At each end of a servo motor's magnet rotor a ring closes off the core and gives metal that can be drilled away in balancing. It grips a 36.04 mm steel shaft seat up to 4,750 rpm and 120 °C; the front one fills the 3 mm between a shaft collar and the core, and the rear one has a bearing 6 mm behind the core. The magnets it touches reach from 27.5 to 31 mm from the axis, the stator's bore is 64 mm, and 8,000 rings are needed a year.

The ring touches the magnets' ends, so steel would lead their flux round the air gap. Aluminium 6061-T6 doesn't, and it drills easily. Each ring is turned from tube, parted off and faced.

The bore is 35.96 mm, for 0.08 mm of interference. Aluminium outgrows the steel shaft by about 0.04 mm from 20 to 120 °C on this diameter, so half the grip is left when hot. The outside is 60 mm: inside its chamfer it laps the magnets by 2 mm, which stops them endways, and stays 2 mm clear of the stator's bore. At 3 mm thick, the ring fills the front gap and leaves 3 mm to the rear bearing, so one part serves both ends. The 0.5 mm chamfers lead it onto the seat from either side.

The part in CadQuery (millimetres):

```python
"""Balance ring."""

import cadquery as cq

LEAD = 0.5  # lead-in chamfer
CORE_BORE = 36
CORE_FIT = 0.04
RING_D, RING_T, RING_FIT = 60, 3, 0.08  # half of the fit is left at 120 C
RING_BORE = CORE_BORE + CORE_FIT - RING_FIT

result = (
    cq.Workplane("XY")
    .circle(RING_D / 2)
    .circle(RING_BORE / 2)
    .extrude(RING_T)
    .edges("%CIRCLE")
    .chamfer(LEAD)
)
```
